- Closes the gap between a robot's base and the floor around its front half, keeping feet and litter from the wheels.
- Datum: floor, midway between the drive wheels; x sideways, nose toward −y, in mm.
- Above: base plate, underside at 100, with M5 threads at (±252, −101) and (±48, −305). M4 screw heads, 7 across and 4 deep, hang under it at (±257, −126) and (±72, −295).
- Inside: castors sweep circles of 61 radius about (±170, −234); drive wheels and their screws reach x ±235.
- Outside: the body cover, 1.5 thick, outer corners (0, −338), (±200, −320), (±250, −266), (±280, −128), lower edge at 44.
- Behind: a rear half meets it at y 0.
- A push-on glide strip adds 2 below the lower edge and must end 10 above the floor.
- Knocks from pallets and shoes; 200 a year.

The path is squeezed between the castors' sweep and the cover. I run the wall through (0, −320), (±197, −300), (±242, −250) and (±262, −128). That clears the castors by 2 mm at the tightest facet and stays 11 to 20 mm inside the cover's face. Near its top the wall passes the screw heads at (±257, −126) by only 0.5 mm, and the tabs end at least 1.4 mm short of the heads beside them.

Its lower edge is at 12 mm, so with the glide strip it ends 10 mm above the floor.

Steel suits the knocks: at 1 mm it is about three times as stiff as aluminium of the same thickness. Seven creases divide the wall into eight flat facets and stiffen it further, so it needs no frame of its own.

Four tabs, 40 mm long and 17 mm deep, fold inward at the top and lie flat under the base plate. The M5 screws go in from below, and the skirt drops off without touching the cover. The tabs are bent first, then the creases. Free edges are broken by 0.3 mm before painting.

The model, in build123d:

```python
"""Front skirt."""

import math
from itertools import pairwise
from types import SimpleNamespace
from build123d import *

UP = (0, 0, 1)
CLEAR = {3: 3.4, 4: 4.5, 5: 5.5, 6: 6.6, 8: 9, 12: 13}
EDGE_BREAK = 0.3  # on the cut edges of large panels that a hand meets; small ones are tumbled
WAIST_Y = 128
SEAM = 0.25
SHELL_T = 1.5
FRONT_SKIRT_PLAN = [(0, -320), (197, -300), (242, -250), (262, -WAIST_Y), (262, -SEAM)]
SKIRT_Z, SKIRT_T, SKIRT_TAB, SKIRT_SCREW_IN = 12, 1, 17, 10
FRONT_SKIRT_TABS = {0: [37], 3: [50], 4: [-50], 7: [-37]}
BASE_Z = 100


def cut_holes(*sets):
    for holes in sets:
        mouth = [(holes.sink, 0), (holes.d, (holes.d - holes.sink) / 2)] if holes.sink else [(holes.d, 0)]
        floor = [(holes.drill, -holes.depth), (holes.drill, -holes.drill_depth)] if holes.drill_depth > holes.depth else []
        tip = -holes.drill_depth - 0.3 * holes.drill * holes.blind
        outline = [(0, 0), *mouth, (holes.d, -holes.depth), *floor, (0, tip)]
        tool = Solid.revolve(Face(Wire.make_polygon([(d / 2, 0, z) for d, z in outline])), 360, Axis.Z)
        add([place * tool for place in holes.places], mode=Mode.SUBTRACT)


class Sheet:
    """Folded sheet: flat panels, each given by its corners on one face of the sheet, which meet in bends of one radius."""

    def __init__(self, t, r, corners, into):
        self.t, self.r, self.panels, self.bends = t, r, [], []
        normal = Face(Wire.make_polygon(corners)).normal_at()
        self.base = self._panel(corners, normal if normal.dot(Vector(into)) > 0 else -normal)

    def _panel(self, corners, normal):
        corners = [Vector(c) for c in corners]
        face = Face(Wire.make_polygon(corners))
        self.panels.append(SimpleNamespace(corners=corners, whole=face, face=face, normal=normal))
        return self.panels[-1]

    def flange(self, parent, corners):
        """A further panel, whose first two corners lie on an edge of the parent."""
        a, b, c = (Vector(p) for p in corners[:3])
        along = (b - a).normalized()
        out = along.cross(parent.normal)
        if parent.whole.is_inside((a + b) / 2 + out, 1e-3):
            out = -out
        away = Face(Wire.make_polygon(corners)).center() - a
        away = (away - along * away.dot(along)).normalized()
        angle = math.atan2(away.dot(parent.normal), away.dot(out))
        back = (self.r + self.t * (angle > 0)) * math.tan(abs(angle) / 2)
        child = self._panel(corners, parent.normal * math.cos(angle) - out * math.sin(angle))
        for panel, inward in ((parent, -out), (child, away)):
            over = along * (1000 if all((p - a).dot(inward) > -1e-3 for p in panel.corners) else back)
            self.cut(panel, Face(Wire.make_polygon([a - over - inward, b + over - inward, b + over + inward * back, a - over + inward * back])))
        self.bends.append(SimpleNamespace(parent=parent, child=child, start=a - out * back, end=a + away * back, along=along, out=out, away=away, angle=angle))
        return child

    def lip(self, parent, a, b, reach, short=0):
        """A square flange on the edge from a to b, stopping short of its ends."""
        a, b, reach = Vector(a), Vector(b), Vector(reach)
        step = (b - a).normalized() * short
        return self.flange(parent, [a + step, b - step, b - step + reach, a + step + reach])

    def cut(self, panel, *faces):
        panel.face = panel.face.cut(*faces).faces().sort_by(SortBy.AREA)[-1]

    def holes(self, panel, points, d):
        self.cut(panel, *[Face(Wire.make_circle(d / 2, self._plane(panel, p))) for p in points])

    def windows(self, panel, points, w, h, r, x=(1, 0, 0)):
        shape = Face.make_rect(w, h)
        self.cut(panel, *[self._plane(panel, p, x) * shape.fillet_2d(r, shape.vertices()) for p in points])

    @staticmethod
    def _plane(panel, point, x=None):
        point = Vector(point)
        return Plane(point - panel.normal * (point - panel.corners[0]).dot(panel.normal), x_dir=x, z_dir=panel.normal)

    @staticmethod
    def span(bend):
        """The ends of the line on the parent at which a bend begins."""
        reach = []
        for panel, origin, square in ((bend.parent, bend.start, bend.out), (bend.child, bend.end, bend.away)):
            offsets = [Vector(v) - origin for v in panel.face.vertices()]
            reach.append([o.dot(bend.along) for o in offsets if abs(o.dot(square)) < 1e-4])
        return bend.start + bend.along * max(map(min, reach)), bend.start + bend.along * min(map(max, reach))

    def _slab(self, panel, edge_break):
        """A panel at its thickness, its free edges broken on both faces; round holes stay as cut."""
        slab = Solid.extrude(panel.face, panel.normal * self.t)
        if not edge_break:
            return slab
        folds = [(b.start, b.out) for b in self.bends if b.parent is panel] + [(b.end, b.away) for b in self.bends if b.child is panel]
        rims = [e for skin in slab.faces().sort_by(SortBy.AREA)[-2:] for e in skin.edges() if not e.is_closed]
        free = [e for e in rims if all(abs((e @ 0.5 - at).dot(square)) > 1e-3 for at, square in folds)]
        return slab.chamfer(edge_break, None, free) if free else slab

    def solid(self, edge_break=0):
        parts = [self._slab(p, edge_break) for p in self.panels]
        for bend in self.bends:
            (a, b), n = self.span(bend), bend.parent.normal
            section = Face(Wire.make_polygon([a, b, b + n * self.t, a + n * self.t]))
            axis = Axis(a + n * (self.r + self.t), bend.out.cross(n)) if bend.angle > 0 else Axis(a - n * self.r, n.cross(bend.out))
            knee = Solid.revolve(section, math.degrees(abs(bend.angle)), axis)
            lip = math.isclose(abs(bend.angle), math.pi / 2)  # a lip's edge break runs on round its bend
            parts.append(knee.chamfer(edge_break, None, knee.edges().filter_by(GeomType.CIRCLE)) if edge_break and lip else knee)
        return parts[0].fuse(*parts[1:], tol=1e-4).clean() if self.bends else parts[0]


def across(half):
    """A plan's right half with its mirror image, from left to right."""
    return [(-x, y) for x, y in half[::-1] if x] + half


def walls(half, z, inset=0, leans=None):
    """The plane of each facet of a plan, about the middle of its foot, with z outward."""
    planes = []
    for k, (a, b) in enumerate(pairwise(Vector(x, y, z) for x, y in across(half))):
        middle, along = (a + b) / 2, (b - a).normalized()
        out = along.cross(Vector(UP))
        out, lean = out * math.copysign(1, out.dot(middle)), math.radians(leans[k] if leans else 0)
        normal = out * math.cos(lean) + Vector(UP) * math.sin(lean)
        planes.append(Plane(middle - normal * inset, x_dir=along, z_dir=normal))
    return planes


def facets(low, high, end_top=None, t=SHELL_T):
    """A strip that is creased between each low and high corner; its two end panels may rise to end_top."""
    def end(k, j):
        tops = [Vector(high[i].X, high[i].Y, end_top or high[i].Z) for i in (k, j)]
        return [low[k], tops[0], tops[1], low[j]]
    sheet = Sheet(t, 1.5, end(1, 0), (1, 0, 0))
    for k in range(1, len(low) - 2):
        sheet.flange(sheet.panels[-1], [low[k], high[k], high[k + 1], low[k + 1]])
    sheet.flange(sheet.panels[-1], end(-2, -1))
    return sheet


def at_height(half, z):
    return [Vector(x, y, z) for x, y in across(half)]


def folded(sheet, *holes, edge_break=0):
    with BuildPart() as piece:
        add(sheet.solid(edge_break))
        cut_holes(*holes)
    return piece.part


def skirt_screws(half, tabs):
    planes = walls(half, BASE_Z, SKIRT_SCREW_IN)
    return {k: [planes[k].origin + planes[k].x_dir * s for s in spots] for k, spots in tabs.items()}


def skirt(half, tabs):
    sheet = facets(at_height(half, SKIRT_Z), at_height(half, BASE_Z), t=SKIRT_T)
    for k, screws in skirt_screws(half, tabs).items():
        wall = walls(half, BASE_Z)[k]
        ends = [wall.origin + wall.x_dir * u for u in (min(tabs[k]) - 20, max(tabs[k]) + 20)]
        sheet.holes(sheet.lip(sheet.panels[k], *ends, wall.z_dir * -SKIRT_TAB), screws, CLEAR[5])
    return sheet


def sheet_front_skirt():
    return skirt(FRONT_SKIRT_PLAN, FRONT_SKIRT_TABS)


result = folded(sheet_front_skirt(), edge_break=EDGE_BREAK)
```
